Fingers tighten this part to clamp a toggle switch to a guitar's panel. It runs on an M12 x 1 stud that ends 8.4 mm above the panel's back face, with a 0.6 mm chamfer at its end, and it bears on a flat washer 18.2 mm across and 0.46 mm thick. Panels are up to 5 mm thick, so 2.9 mm of stud remains above the washer, and the part should not stand above the stud. A 50 N knock on the switch's lever rocks the stud and can load one edge of this part with about 90 N. It stays in sight and meets sweaty hands. Yearly need: 200,000.

Grip for the fingers comes from teeth round the rim, and die casting forms them at no extra step. So the nut is zinc, cast, then drilled, tapped, tumbled and nickel plated against sweat.

It is 2.2 mm thick, within the 2.9 mm of stud left on the thickest panel, and holds just over two pitches. That is enough: the thread's cylinder is π × 12 × 2.2 = 83 mm², so 90 N on a quarter of it gives only about 4 MPa.

The outside is 15 mm, which leaves 1.1 mm between the tooth grooves and the thread and stays within the washer. The 41 grooves, 0.85 mm wide and 0.4 mm deep, run straight along the axis, so the die opens without slides. One groove of an even 42 is left out. The wide tooth gives the gate a smooth place, where its scar does not spoil a groove.

The part in FreeCAD (millimetres):

```python
"""Knurled nut."""

import FreeCAD as App
import Part
from FreeCAD import Vector

THREAD_D = 12
NUT_D = 15
NUT_T = 2.2
TEETH = 42
GROOVE_W = 0.85
GROOVE_DEPTH = 0.4
OVERCUT = 0.2  # share of the groove that runs out past the rim
bore = THREAD_D

origin = Vector(0, 0, 0)
z_axis = Vector(0, 0, 1)

tip = Vector(NUT_D / 2 - GROOVE_DEPTH, 0, 0)
outer_x = NUT_D / 2 + GROOVE_DEPTH * OVERCUT
outer_y = GROOVE_W / 2 * (1 + OVERCUT)
groove = Part.Face(
    Part.makePolygon(
        [tip, Vector(outer_x, -outer_y, 0), Vector(outer_x, outer_y, 0), tip]
    )
).extrude(Vector(0, 0, NUT_T))

# one groove is left out for the gate
grooves = [
    groove.rotated(origin, z_axis, 360 / TEETH * i - 90)
    for i in range(1, TEETH)
]

# turned so that the seam of the rim falls in a groove
blank = (
    Part.makeCylinder(NUT_D / 2, NUT_T)
    .cut(Part.makeCylinder(bore / 2, NUT_T))
    .rotated(origin, z_axis, 90)
)
nut = blank.cut(grooves)

result = nut
Part.show(result)
```
